Our 20-tooth belt pulleys have one flange turned on. The other has to be a loose ring, because the teeth are milled through from that end. You're doing the ring.

The pulley offers a collar of 25 mm diameter next to the teeth, 1 mm long. Beyond it a thin lip is rolled outward by 0.8 mm a side to hold the ring. The teeth are 30.7 mm across their tips and 26.4 mm at their roots. The belt's back runs at 34.1 mm diameter, and the belt may lean lightly on the ring. The room is dry. Three pulleys per robot makes 1800 rings a year.

The ring only has to stop a belt from walking off, so a flat washer is enough. It is 36 mm across, which stands about 1 mm above the belt's back. Much more would make the belt harder to slip over.

The bore is 25.1 mm. It drops over the 25 mm collar without pressing, and the 0.8 mm lip still covers the 0.05 mm gap with plenty left. The ring then closes off the ends of the tooth gaps, whose roots are at 26.4 mm.

Thickness follows the collar: 1 mm, so the lip clamps it as it is rolled. DC01 sheet is stiff enough at that size. I laser cut the rings, since 1800 a year is few for a stamping tool, tumble them so that no sharp edge touches the belt, and zinc plate them.

The model, in CadQuery:

```python
"""Motor pulley ring."""

import math
import cadquery as cq

BELT_PITCH = 5
PITCH_LINE = 0.57
GROOVE_DEEP = 2.16
RING_THICK = 1
MOTOR_PULLEY_TEETH = 20


def pulley_d(teeth):
    return round(teeth * BELT_PITCH / math.pi - 2 * PITCH_LINE, 2)


def flange_d(teeth):
    return math.ceil(pulley_d(teeth)) + 5


def collar_d(teeth):
    """The seat of the ring, which stays clear of the grooves' roots."""
    return math.floor(pulley_d(teeth) - 2 * GROOVE_DEEP) - 1


result = (
    cq.Workplane("XY")
    .circle(flange_d(MOTOR_PULLEY_TEETH) / 2)
    .circle((collar_d(MOTOR_PULLEY_TEETH) + 0.1) / 2)
    .extrude(RING_THICK)
)
```
